Outdoors, a line worker with a hooked insulated stick locks a fuse holder into a transformer, frees it and pulls it out by one handle, which must also take a warning tag. The handle turns 90° on a 5 mm pin through the 16 mm head of the holder's stem, which ends 23 above the pin. Measured down from the pin, a cap 42 mm across, which a rubber seal pushes up, must be held at 13 when locked and let up to 8.5 when free; the fixed housing, a 36 mm barrel, has a 44 mm collar whose underside is at 35, and the locked handle must catch it if 69 kPa in the 25 mm bore drives the holder out. It must not unlock by itself. Yearly number: 1,000.

Ring, tag eye, two cams and a hook lie in several planes. Made separately they would be a fiddly weldment, so 304 stainless is investment cast in one piece, and only the 5.2 pin hole is drilled.

Two 5 mm cheeks straddle the stem with 0.5 of play a side. Each is a cam: 8.5 mm from pin to cap when raised, 13 when folded down, which gives the 4.5 stroke. The lobe's 6 mm corner passes through 13.4 about 20° before the end, so the seal's push then holds the handle shut.

The hook's toe lies 37.5 below the pin, 2.5 under the collar, and reaches 3 mm in beneath its rim. The bore's pressure makes only 0.069 × 491 = 34 N, light work for a toe 5 thick and 17 wide. A heel between the cheeks meets the stem at 90° and stops the handle upright, with its 24 mm ring in line for the pull.

The model, in OpenSCAD:

```openscad
// Fuse handle. Hot-stick ring, tag eye and two cams. As it folds down past centre they press the cap on the rubber seal, and its hook goes under the housing's collar.

$fn = 96;

FUSE_MOUTH = 71;
FUSE_COLLAR_AT = FUSE_MOUTH - 7;
CAP_TOP = 86;
CAM_AT = 99;
STEM_HEAD_D = 16;

CAM_LIFT = CAM_AT - CAP_TOP;
CAM_HUB_R = 8.5;
CAM_LOBE_R = 6;
CAM_BORE = 5.2;
CAM_CHEEK = 5;
CAM_GAP = STEM_HEAD_D + 1;

FUSE_RING_AT = [47, 0];
FUSE_RING_D = 44;
FUSE_RING_HOLE = 24;
TAG_AT = [22, -35];
TAG_D = 26;
TAG_HOLE = 6;
TAG_NECK = 10;

FUSE_HANDLE_T = 6;
EDGE_R = 1.5;
HEEL_AT = 13.5;
HEEL_L = 5;

LATCH_AT = 25;
LATCH_T = 5;
LATCH_TOE = 19;
LATCH_DROP = CAM_AT - FUSE_COLLAR_AT + 2.5;  // the toe lies just under the collar, and swings clear of its rim
LATCH_INNER_R = 1.5;
LATCH_OUTER_R = 3;

thick = FUSE_HANDLE_T;
gap = CAM_GAP / 2;

// Points of an arc about [x, y], from angle a to angle b.
function arc(x, y, r, a, b, steps = 24) =
    [for (i = [0 : steps]) let (t = a + (b - a) * i / steps) [x + r * cos(t), y + r * sin(t)]];

// Section of the ring, the tag eye and its neck, with rounded edges.
module section(width) {
    hull()
        for (x = [-1, 1], y = [-1, 1])
            translate([x * (width / 2 - EDGE_R), y * (thick / 2 - EDGE_R)])
                circle(EDGE_R);
}

module eye(d, hole) {
    rotate_extrude()
        translate([(d + hole) / 4, 0])
            section((d - hole) / 2);
}

module tag() {
    translate(TAG_AT)
        eye(TAG_D, TAG_HOLE);
    // the neck runs from inside the cheek into the eye, short of its hole
    translate([TAG_AT[0], -gap - 1, 0])
        rotate([90, 0, 0])
            linear_extrude(-TAG_AT[1] - gap - 1 - TAG_HOLE)
                section(TAG_NECK);
}

module cam() {
    rotate([90, 0, 0])
        linear_extrude(CAM_CHEEK)
            polygon(concat(
                arc(-CAM_HUB_R + CAM_LOBE_R, -CAM_LIFT + CAM_LOBE_R, CAM_LOBE_R, 180, 270),
                [[22, -CAM_LIFT], [34, -thick / 2], [34, thick / 2], [14, thick / 2], [3, CAM_HUB_R]],
                arc(0, 0, CAM_HUB_R, 90, 180)
            ));
}

module hook() {
    back = LATCH_AT + LATCH_T;
    sole = -LATCH_DROP - LATCH_T;
    translate([0, gap, 0])
        rotate([90, 0, 0])
            linear_extrude(CAM_GAP)
                polygon(concat(
                    [[LATCH_AT, 0]],
                    arc(LATCH_AT - LATCH_INNER_R, -LATCH_DROP + LATCH_INNER_R, LATCH_INNER_R, 0, -90),
                    [[LATCH_TOE, -LATCH_DROP]],
                    arc(LATCH_TOE + LATCH_OUTER_R, sole + LATCH_OUTER_R, LATCH_OUTER_R, 180, 270),
                    arc(back - LATCH_OUTER_R, sole + LATCH_OUTER_R, LATCH_OUTER_R, 270, 360),
                    arc(back + LATCH_INNER_R, -thick / 2 - LATCH_INNER_R, LATCH_INNER_R, 180, 90),
                    [[back + 3, -thick / 2], [back + 3, 0]]
                ));
}

module fuse_handle_casting() {
    translate(FUSE_RING_AT)
        eye(FUSE_RING_D, FUSE_RING_HOLE);
    tag();
    for (y = [-gap, gap + CAM_CHEEK])
        translate([0, y, 0])
            cam();
    // the heel meets the cap when latched and the stem when raised
    translate([HEEL_AT - HEEL_L / 2, -gap, -CAM_LIFT])
        cube([HEEL_L, CAM_GAP, CAM_LIFT - STEM_HEAD_D / 2]);
    hook();
}

difference() {
    fuse_handle_casting();
    rotate([90, 0, 0])
        cylinder(d = CAM_BORE, h = 2 * CAM_GAP, center = true);
}
```
